Two fibre receptacles pass through a rib inside a transceiver, and radio noise escapes round them. We want one seal for both; 50,000 a year.

Datum: midway between the receptacles, on their axes, looking along them; millimetres. The axes are at y ±3.125. The necks are 3.0 in diameter, with 4.0 flanges at both ends that cannot be removed. Between the rib's face and the rear flanges is a gap of 0.65. The chamber's plated walls are at 2.8 above and 3.4 below the axes. At the sides, screw bosses leave 10.5 at the narrowest.

The receptacles' outsides and the walls are both case ground. The seal should also draw the front flanges onto the rib, so that the receptacles don't rattle. It is put on the receptacles before they are laid into the chamber.

A flat sheet with two holes fills this space and needs only a punch and die, holes and outline in one stroke. The tool is machined from solid steel: just 0.625 is left between each hole and the side, too little for a steel-rule die, whose rules are themselves about 0.7 thick. The material is silicone filled with nickel and graphite: it conducts, and it stretches. It must stretch, since the 2.9 holes have to pass over the 4.0 flanges, 38% larger.

The sheet is 0.8 thick. In the 0.65 gap it is squeezed by 19%, and that push on the rear flanges pulls the front ones onto the rib. The holes grip the 3.0 necks by 0.1.

The chamber is 6.2 high, so the piece is 6.4 and touches both walls. The holes sit 0.3 off the middle, to match. At 10.4 wide it slips between the bosses. Corners are rounded to 0.5.

CAD program (CadQuery, mm):

```python
"""Port gasket. A wall of conductive silicone that grips both receptacles' necks and bears on the rib and on the chamber's walls above (the ceiling) and below (the cover).

Drawn lying flat, with the sheet's middle at the origin, 0.3 below the receptacles' axes. In the chamber +X points down.
SEAM, AXIS and CEILING are heights above the cover's outside.
"""

import cadquery as cq

SEAM = 1.3  # the cover's thickness
PLAY = 0.1
PORT_PITCH = 6.25
AXIS = 4.7  # height of the fibres
PORTS = TX_Y, RX_Y = -PORT_PITCH / 2, PORT_PITCH / 2
NECK_D = 3
CEILING = 7.5
COLLAR_W = 10.4
COLLAR_T = 0.8
COLLAR_H, COLLAR_Z, COLLAR_HOLE = CEILING - SEAM + 2 * PLAY, (SEAM + CEILING) / 2, NECK_D - PLAY
COLLAR_HOLES = [(COLLAR_Z - AXIS, y) for y in PORTS]
PAD_R = 0.5


def die_cut(length, width, thickness):
    return (
        cq.Workplane("XY")
        .box(length, width, thickness, centered=(True, True, False))
        .edges("|Z")
        .fillet(PAD_R)
    )


gasket = die_cut(COLLAR_H, COLLAR_W, COLLAR_T).cut(
    cq.Workplane("XY").pushPoints(COLLAR_HOLES).circle(COLLAR_HOLE / 2).extrude(COLLAR_T)
)

result = gasket
```
